- Main member of a walking robot's thigh, from hip to knee. Six a year, used indoors.
- Datum: the hip's centre, with distances measured outward along the thigh.
- Hip end: the flat face of a 6 mm square brass bar, at 3 mm.
- Knee end: a brass eye, 7 mm across, its axis level and square to the thigh at 94 mm.
- The eye sits in a fork 6.1 mm wide, which this part enters from 90 mm on.
- A sloping brass brace lands on top at 55 mm. A side brace ends on the rear face, with a 2.2 mm hole at 59 mm for a cross screw.
- The frame is joined with a torch.
- Load at the knee: 11 N upward, 7 N fore and aft, and 0.7 N m of twist from the foot below.

The fork decides the width: 5 mm square passes through its 6.1 mm gap with 0.55 mm on each side. A square section also gives the braces flat faces to land on.

I choose 304 stainless tube with a 0.5 mm wall. It is light, takes silver solder, and keeps its strength where the torch would soften aluminium or brass. Beyond the sloping brace the tube works as a free arm: 11 N x 39 mm over 12.3 mm³ is 35 MPa. Its closed section also resists the twist, at 0.7 N m / (2 x 20.3 mm² x 0.5 mm), about 35 MPa of shear.

The tube is sawn square at the hip. At the knee it is milled with a 7 mm cope, so it wraps the eye and the joint gets a curved seam instead of a line.

A 2.2 mm cross hole at 59 mm takes the side brace's M2 screw. It weakens the side walls, where 7 N x 35 mm then gives about 31 MPa.

The model, in FreeCAD:

```python
"""Thigh."""

import FreeCAD as App
import Part
from FreeCAD import Vector

M2_CLEAR = 2.2
THIGH = 94
ROOT_BAR = 6
TUBE, TUBE_WALL = 5, 0.5
BRACE_SCREW = 59
EYE_D = 7

THIGH_END = THIGH - 2


def square_bar(side):
    """A square bar along x, from the root bar to the thigh's end."""
    return Part.makeBox(THIGH_END - ROOT_BAR / 2, side, side,
                        Vector(ROOT_BAR / 2, -side / 2, -side / 2))


thigh = square_bar(TUBE).cut(square_bar(TUBE - 2 * TUBE_WALL))
eye = Part.makeCylinder(EYE_D / 2, 2 * TUBE, Vector(THIGH, -TUBE, 0), Vector(0, 1, 0))
thigh = thigh.cut(eye)  # coped to the knee eye
screw = Part.makeCylinder(M2_CLEAR / 2, 2 * TUBE, Vector(BRACE_SCREW, -TUBE, 0), Vector(0, 1, 0))
thigh = thigh.cut(screw)

result = thigh
Part.show(result)
```
